A hand-turned worm shaft, 20 mm in diameter, is held endways between two flanged bushes of porous sintered bronze. Behind one flange comes the worm's hub, 28 mm across; behind the other a lock nut whose face is 27 mm across. A part is needed between each flange and its neighbour.

- Flanges: 32 mm outside with the edge broken 0.4, 20 mm bore.
- Thrust: 0.7 kN in normal turning; 4.7 kN if someone hauls on the handwheel with the table clamped.
- End play is set to 0.05 mm with the nut, and must stay there.
- One of the two has to pass over the nut's M20 × 1 thread.
- Room: 35 mm in diameter and 4 mm along the shaft.
- Two to a machine, so 80 a year.

Hub and nut are both smaller than the bush's flange, so on their own they would wear a step into the soft bronze. A 34 mm washer covers the whole 32 mm flange and still fits the 35 mm room. The flange offers about 440 mm², so normal thrust is 1.6 N/mm² and the worst haul 11.

The faces must stay smooth against bronze and parallel to keep 0.05 mm of play. I part the washers from 16MnCr5 bar, case-harden them, and grind both faces afterwards to remove any warp. Three millimetres is within the room.

The bore is 20.2, which slips over the M20 thread. The outer edges are broken only 0.3, to keep the bearing face wide. The bore's edges have the same 0.3, since sharp and hardened they would scrape the bronze and catch on the thread. That brings the contact down to about 425 mm², and the pressures stay at 1.6 and 11 N/mm². Both places take the same piece.

CAD program (CadQuery, mm):

```python
"""Thrust washer. ."""

import cadquery as cq

WORM_SHAFT_D = 20
WASHER_D = 34
WASHER_T = 3

# its edges are broken, the bore's too
result = (
    cq.Workplane("XY")
    .circle(WASHER_D / 2)
    .extrude(WASHER_T)
    .faces(">Z")
    .workplane()
    .hole(WORM_SHAFT_D + 0.2)
    .edges("%CIRCLE")
    .chamfer(0.3)
)
```
